Two swivel castors carry the tail of a reception robot, and one part joins them rigidly to the base plate. Take the plate's top, midway between the castors, as datum. The castors' axes stand 115 mm to each side; their 60 mm square top plates lie 30 mm above the datum and take M6 bolts on a 48 mm square. A radius of 48 mm round each axis must stay free below them, and each wheel trails by 23 mm. Between the castors' wells the plate is 130 mm wide, with M5 threads 42 mm to each side and 20 mm ahead and behind. The part must pass an opening of 324 x 102 mm in a box floor. When someone sits above, each castor pushes up with about 475 N. Thirty a year, indoors.

The castors' plates sit higher than the base plate, so the part is a hat: a crown screwed to the plate, two legs, and two wings over the castors. One strip of 5 mm steel, laser-cut and bent four times, does this without welding.

The legs' outer faces stand 67 mm from the middle, right at the edge of the castors' 48 mm radius. The strip is 64 mm wide and 294 long, which covers the castors' plates and passes the opening.

The crown is weakest across its screw holes, where 53 mm of width remains. With the castors trailing backward, 475 N at 73 mm gives 157 MPa. With both wheels swung outward the lever is 96 mm and the stress 206 MPa. It grows when the same person, of 1000 N, sits not in the middle of the box but 53 mm further back, right over the castors: each then pushes up with 550 N, and the stress is 239 MPa. S235 yields at 235, so it is too weak. The bridge is made of S355MC, which takes the same bends and yields at 355. In 4 mm sheet the stress would be 374 MPa, and this steel would yield too.

The part in FreeCAD (millimetres):

```python
"""Rear castor bridge. Its crown is screwed down on the base plate, and a castor is bolted fast under each of its wings.
It is drawn upside down: the wings' top face is z = 0, and the crown's face at z = 35 lies on the base plate.
Its steel is S355MC: S235 would yield under someone who sits right over the castors."""

import FreeCAD as App
import Part
from FreeCAD import Vector

PLATE_Z, PLATE_T = 34, 6
FLOOR_Z = PLATE_Z + PLATE_T
CASTOR_X = (160, 115)
CASTOR_H = 70
CASTOR_BOLTS = 48
CASTOR_ROOM = 48
BRIDGE_T, BRIDGE_W, BRIDGE_SCREWS = 5, 64, (73, 40)  # screws: inward from the castor's axis, and apart
CLEAR = {2: 2.4, 3: 3.4, 4: 4.5, 5: 5.5, 6: 6.6, 8: 9}  # ISO 273


def grid(wide, high):
    return [(u * wide / 2, v * high / 2) for u in (-1, 1) for v in (-1, 1)]


def drill(shape, places, d, depth):
    """Holes that go down from each place."""
    return shape.cut([Part.makeCylinder(d / 2, depth, Vector(*at), Vector(0, 0, -1)) for at in places])


def hat(leg, end, height, t, width):
    """A strip bent to a hat section, with an inside radius of one thickness:
    leg is half the width inside, height is overall."""
    upper = [(leg + t, height), (leg + t, t), (end, t)]
    lower = [(end, 0), (leg, 0), (leg, height - t)]
    half = upper + lower
    outline = [(-x, z) for x, z in upper[::-1]] + half + [(-x, z) for x, z in lower[::-1]]
    points = [Vector(x, -width / 2, z) for x, z in outline]
    strip = Part.Face(Part.makePolygon(points + points[:1])).extrude(Vector(0, width, 0))

    # outside of the bends, then inside
    for radius, levels in ((2 * t, (0, height)), (t, (t, height - t))):
        bends = [e for e in strip.Edges
                 if abs(e.CenterOfMass.y) < 0.01
                 and abs(e.CenterOfMass.x) < end - 0.01
                 and any(abs(e.CenterOfMass.z - z) < 0.01 for z in levels)]
        strip = strip.makeFillet(radius, bends)
    return strip


BRIDGE_HOLES = grid(2 * (CASTOR_X[1] - BRIDGE_SCREWS[0]), BRIDGE_SCREWS[1])
BRIDGE_H = CASTOR_H + BRIDGE_T - FLOOR_Z

bridge = hat(CASTOR_X[1] - CASTOR_ROOM - BRIDGE_T, CASTOR_X[1] + BRIDGE_W / 2, BRIDGE_H, BRIDGE_T, BRIDGE_W)
bridge = drill(bridge, [(side * CASTOR_X[1] + u, v, BRIDGE_T) for side in (-1, 1) for u, v in grid(CASTOR_BOLTS, CASTOR_BOLTS)], CLEAR[6], BRIDGE_T)
bridge = drill(bridge, [(*at, BRIDGE_H) for at in BRIDGE_HOLES], CLEAR[5], BRIDGE_T)

result = bridge
Part.show(result)
```
